We need the top of the robot's pedestal. Take the arm's upright axis as datum. The pedestal's side panels stand on a rectangle of 520 mm (x) by 580 mm (y), outside to outside, whose centre lies at y = -40. The top is welded to them.

The arm's base is lowered through the finished top. Its foot is 280 mm across, and the column that stays in the opening is 206 mm. A collar of 330 mm diameter later covers the gap. It is held by six M5 screws on a 308 mm circle, the first at 30° from x, in DIN 929 weld nuts, 10 mm across flats, on the underside.

The arm's load goes into a deck below, not into this part. People lean on it, and it is wiped daily with hot water and detergent. We build 300 a year.

This is a flat cover with one large opening, so I laser cut it from 304 stainless sheet, which stands the detergent and welds to the panels. It is 3 mm thick because people lean on it and it spans from wall to wall.

The outline follows the panels, 520 x 580 mm with 2 mm corners, and is set 40 mm off the arm's axis. The opening is 286 mm. That lets the 280 mm foot pass with 3 mm all round, and the 330 mm collar still overlaps the edge by 22 mm.

Six 7 mm holes lie on the 308 mm circle, 11 mm out from the opening's edge. A weld nut reaches 5.8 mm to its corners, so the sheet is wide enough for it. The holes are sized for the nut's 7 mm pilot collar, which centres it. The usual 5.5 mm hole for an M5 screw would be 1.5 mm too small for that collar and would hold the nut off the sheet. The collar is made to 7 mm or a shade under, so the holes are cut to 7 mm or a shade over. The outer edges are broken by 0.3 mm, since hands and cloths run along them.

CAD program (build123d, mm):

```python
"""Top sheet."""

import math
from collections import namedtuple
from build123d import *

EDGE_BREAK = 0.3
DRILL_POINT = 118
Bolts = namedtuple("Bolts", "count d length circle")
Holes = namedtuple("Holes", "places d depth tap thread bore bore_depth sink ream blind pitch", defaults=(0, 0, 0, 0, 0, False, False, 0))
PEDESTAL = (520, 580, 650)
PEDESTAL_SHIFT = -40
PANEL_T = 2
TOP_T = 3
TOP_HOLE = 286
TRIM_SCREWS = Bolts(6, 5, 16, 308)
NUT_PILOT = 7  # the collar that centres an M5 weld nut, DIN 929, in its hole


def profile(*corners):
    """Half section for a revolve about z, from (diameter, z) or (diameter, z, chamfer)."""
    spots = [Vector(c[0] / 2, c[1]) for c in corners]
    points = []
    for k, (corner, spot) in enumerate(zip(corners, spots)):
        beside = (spots[k - 1], spots[(k + 1) % len(spots)])
        points += [spot + (other - spot).normalized() * corner[2] for other in beside] if len(corner) > 2 else [spot]
    with BuildSketch(Plane.XZ) as half:
        Polygon(*points, align=None)
    return half.sketch


def bolt_circle(bolts, z, back=False, start=None):
    """Places on a bolt circle; each one's z points out of the work."""
    start = 180 / bolts.count if start is None else start
    return [Rot(0, 0, start + k * 360 / bolts.count) * Pos(bolts.circle / 2, 0, z) * Rot(180 * back, 0, 0) for k in range(bolts.count)]


def hole_shape(h):
    """What one hole takes away, with its mouth at the origin."""
    point = h.d / 2 / math.tan(math.radians(DRILL_POINT / 2)) if h.blind else 0
    wide = h.tap or h.d
    mouth = [(h.bore, 1), (h.bore, -h.bore_depth), (wide, -h.bore_depth)] if h.bore else [(wide, 1)]
    if h.sink:
        mouth = [(h.sink + 4, 2), (wide, (wide - h.sink) / 2)]
    step = [(wide, -h.thread), (h.d, -h.thread)] if h.tap and h.blind else []
    with BuildPart() as shape:
        revolve(profile((0, mouth[0][1]), *mouth, *step, (h.d if h.blind else wide, -h.depth), (0, -h.depth - point)), Axis.Z)
    return shape.part


def drill(sets):
    for h in sets:
        shape = hole_shape(h)
        with Locations(*h.places):
            add(shape, mode=Mode.SUBTRACT)


def top_sheet_holes():
    return [Holes(bolt_circle(TRIM_SCREWS, TOP_T), NUT_PILOT, TOP_T)]


with BuildPart() as part:
    with BuildSketch():
        with Locations((0, PEDESTAL_SHIFT)):
            RectangleRounded(*PEDESTAL[:2], PANEL_T)
        Circle(TOP_HOLE / 2, mode=Mode.SUBTRACT)
    extrude(amount=TOP_T)
    chamfer([edge for face in part.faces().filter_by(Axis.Z) for edge in face.outer_wire().edges()], EDGE_BREAK)
    drill(top_sheet_holes())

result = part.part
```
